Inside a robot finger's first segment, a rocking lever must turn the pull of a drive rod into the pull of a link to the next joint. Take the lever's pivot as datum, u toward the finger's back, v toward the tip.

The pivot is a fixed 4 mm steel shaft across a channel 6 mm wide. The channel's floor is 15.4 mm behind the pivot at its nearest. Straight behind the pivot it is sunk to 16 mm, and a sensor's lead 0.6 mm thick runs there, 15.3 mm from the pivot at its nearest. The rod ends in a ball joint 3.4 mm wide on a 2 mm pin at u 10.9, v 4.5. The link's eye is 3 mm thick on a 3 mm pin at u 5.7, v 11. Both sit in the mid-plane, and the lever holds both pins. When the knuckle bends fully, the rod's shank, 2.4 mm wide, folds in close beside the pivot.

The rod pulls with up to 450 N; with the joint blocked, the link sees 800 N. Greased, dry rooms, 400 a year.

The lever rocks on a steel shaft in a space too small for separate bushes, so I make it from phosphor bronze and let its own 4.02 mm bore be the bearing. It is milled, 5.9 mm wide for the 6 mm channel.

A slot 3.5 mm wide takes the ball joint and the link's eye and leaves two cheeks of 1.2 mm. Each pin is pressed into one cheek and slides into the other. At the worst load the 3 mm pin bears with 800 N / (2 × 3 × 1.2 mm²) = 111 MPa, and the 2 mm pin with 94 MPa.

The eyes have 1.2 mm of metal round their bores. The farthest point is 15.1 mm from the pivot, inside the lead at 15.3 and the floor at 15.4. The hub is only 6 mm across, and a hollow of 2 mm radius beside it makes way for the rod when the knuckle is fully bent. Both noses are chamfered to enter the channel.

The model, in CadQuery:

```python
"""Bell crank. The origin is on the pivot, x runs along its shaft, and y points midway between the two pins, 43 degrees from the brief's u toward v."""

import math
import cadquery as cq

EYE_PLAY = 0.02  # on a bronze eye that runs on its pin
SIDE = 0.05  # between a tongue and each cheek of its fork
LEAD = 0.3  # lead-in of holes and shaft ends
CHANNEL = 3
JOINT_PIN = 3
LINK_PIN = 2
CROSS_PIN = 4
CROSS = -9.5 + 10j  # the pivot; it and the next two points are measured from the knuckle's hinge, as u + vj
CRANK_ROD, CRANK_LINK = 1.4 + 14.5j, -3.8 + 21j
CRANK_AXIS = (CRANK_ROD + CRANK_LINK) / 2 - CROSS
CRANK_HUB = 3
CRANK_RIM = 1.2
BALL_W = 3.4
BALL_FORK = BALL_W / 2 + SIDE


def turned(angle):
    return complex(math.cos(math.radians(angle)), math.sin(math.radians(angle)))


def angle_of(point):
    return math.degrees(math.atan2(point.imag, point.real))


def flat(point):
    return (point.real, point.imag)


def outline(*corners):
    """A closed wire in (y, z) that runs anticlockwise round the circles (centre, radius): a negative radius is a hollow."""
    runs = []
    for (a, ra), (b, rb) in zip(corners, corners[1:] + corners[:1]):
        lean = math.degrees(math.asin((rb - ra) / abs(b - a)))
        out = -1j * (b - a) / abs(b - a) * turned(-lean)
        runs.append((a + ra * out, b + rb * out, out))
    wire = cq.Workplane("YZ").moveTo(*flat(runs[-1][1]))
    for k, (centre, radius) in enumerate(corners):
        before, (start, end, after) = runs[k - 1][2], runs[k]
        way = math.copysign(1, radius)
        sweep = way * (way * angle_of(after / before) % 360)
        middle = centre + radius * before * turned(sweep / 2)
        wire = wire.threePointArc(flat(middle), flat(start)).lineTo(*flat(end))
    return wire.close()


def chamfer_nose(centre, radius, half, start, end):
    """The cutter that chamfers both faces of a tongue round its nose, between two angles, so that it finds its fork."""
    out = turned(start)
    plane = cq.Plane(
        origin=(0, centre.real, centre.imag),
        xDir=(0, out.real, out.imag),
        normal=(0, out.imag, -out.real),
    )
    profile = cq.Workplane(plane)
    for side in (-1, 1):
        profile = profile.polyline(
            [
                (radius - LEAD, side * half),
                (radius + LEAD, side * half),
                (radius + LEAD, side * (half - 2 * LEAD)),
            ]
        ).close()
    return profile.revolve(end - start, (0, 0), (0, 1))


ends = [(point - CROSS) / turned(angle_of(CRANK_AXIS)) for point in (CRANK_ROD, CRANK_LINK)]
half, bores = CHANNEL - SIDE, (LINK_PIN, JOINT_PIN)
waist = ((CRANK_HUB + 2.1) * turned(-62), -2)  # the middle rod passes here when the knuckle is fully bent

crank = outline(
    (0j, CRANK_HUB), waist, *((end, bore / 2 + CRANK_RIM) for end, bore in zip(ends, bores))
).extrude(half, both=True)

fork = cq.Workplane("XY").box(2 * BALL_FORK, 20 - CRANK_HUB, 24, centered=(True, False, True))
crank = crank.cut(fork.translate((0, CRANK_HUB, 0)))

face = cq.Workplane("YZ", origin=(half, 0, 0))
eye = CROSS_PIN + EYE_PLAY
crank = crank.copyWorkplane(face).pushPoints([(0, 0)]).cskHole(eye, eye + 2 * LEAD, 90)

for end, bore, arc in zip(ends, bores, ((-110, -10), (0, 105))):
    crank = crank.cut(chamfer_nose(end, bore / 2 + CRANK_RIM, half, *arc))
    crank = crank.copyWorkplane(face).pushPoints([flat(end)]).cskHole(bore, bore + LEAD, 90)

result = crank
```
